The battery's service switch sits in the outer wall of an equipment box on a vehicle's flank. It must not stick out where a gatepost or a leg can catch it, so this part sets it back in a recess.

- Datum: the centre of the wall's opening, on its outer face. The opening is 230 x 145 mm with 4 mm corners, in 1.5 mm steel sheet.
- The switch's axis is 20 mm toward the rear and 27.5 mm above the datum.
- It is fitted from inside the box. Its M22 neck comes through, and a ring nut holds it from outside. The handle's tip stands 24 mm in front of the face that the nut bears on.
- The switch weighs 0.26 kg and is turned by hand.
- Rain and hose water in the recess must not reach the inside of the box.
- One per vehicle, 40 a year.

With the handle 24 mm high, a recess 26 mm deep keeps it 2 mm inside the wall's face. At 40 a year a drawing tool would not pay, so the tray is a laser-cut DC01 blank, 1.5 mm thick like the wall it is welded to, with four sides folded up.

Inside, the tray measures 235 x 150 mm, which is 2.5 mm more than the opening on every side. Its edges therefore land on the back of the wall, clear of the opening and its rounded corners, and the weld runs round behind where it doesn't show. The folded sides stop 0.5 mm short of the floor's corners to leave the brake room; those corners are then welded shut, so that water in the recess stays outside. The tray's lower side lies 2.5 mm below the opening's lower edge, though, and behind a plain edge some 14 ml of water stands against the seam, where it starts rust. The wall's designer is therefore asked for two drain notches in the opening's lower edge, 10 mm wide and 3 mm deep, with their middles 20 mm from its ends. They reach 0.5 mm below the tray's inside, so that the water runs out, and under them 1 mm of the tray's edge still lies on the wall.

One 22.3 mm hole takes the switch's neck, 20 mm to the rear of the middle and 27.5 mm above it. The rest of the floor is plain, with room for fingers round the handle. The tray is powder coated.

CAD program (FreeCAD, mm):

```python
"""Service pan. The origin is the middle of the floor's back, 27.5 mm inside the brief's datum; X points to the vehicle's front, Y up and Z into the box."""

import math
import FreeCAD as App
import Part
from FreeCAD import Vector


BUTTON_HOLE = 22.3
SKIN_T = 1.5
RECESS_X, RECESS_Z, RECESS_DEPTH = (110, 340), (440, 585), 26
PANEL_X, PANEL_Z = [195, 245, 295], 540


def edge_flange(a, b, t, drop, inset=1):
    """A flange folded down from the edge a to b of a sheet whose top is z = 0 and that lies left of the edge."""
    start = Vector(*a, 0)
    along = Vector(*b, 0) - start
    way = along / along.Length
    across = Vector(way.y, -way.x, 0)

    def at(u, v):
        return start + way * inset + across * u + Vector(0, 0, v)

    def bend(radius):
        k = radius * math.sqrt(0.5)
        return Part.Arc(at(0, radius - 2 * t), at(k, k - 2 * t), at(radius, -2 * t)).toShape()

    profile = Part.Wire([
        bend(2 * t),
        Part.LineSegment(at(2 * t, -2 * t), at(2 * t, -drop)).toShape(),
        Part.LineSegment(at(2 * t, -drop), at(t, -drop)).toShape(),
        Part.LineSegment(at(t, -drop), at(t, -2 * t)).toShape(),
        bend(t),
        Part.LineSegment(at(0, -t), at(0, 0)).toShape(),
    ])
    return Part.Face(profile).extrude(way * (along.Length - 2 * inset))


PAN_X, PAN_Z = (RECESS_X[0] + RECESS_X[1]) / 2, (RECESS_Z[0] + RECESS_Z[1]) / 2
buttons = PANEL_X[1:2]

half_x, half_z = (RECESS_X[1] - RECESS_X[0]) / 2 + 1, (RECESS_Z[1] - RECESS_Z[0]) / 2 + 1
floor = [(-half_x, -half_z), (half_x, -half_z), (half_x, half_z), (-half_x, half_z)]
pan = Part.makeBox(2 * half_x, 2 * half_z, SKIN_T, Vector(-half_x, -half_z, -SKIN_T))
flanges = [edge_flange(a, b, SKIN_T, RECESS_DEPTH, inset=0.5) for a, b in zip(floor, floor[1:] + floor[:1])]
pan = pan.multiFuse(flanges).removeSplitter()
for x in buttons:
    pan = pan.cut(Part.makeCylinder(BUTTON_HOLE / 2, SKIN_T + 2, Vector(PAN_X - x, PANEL_Z - PAN_Z, -SKIN_T - 1)))

result = pan
Part.show(result)
```
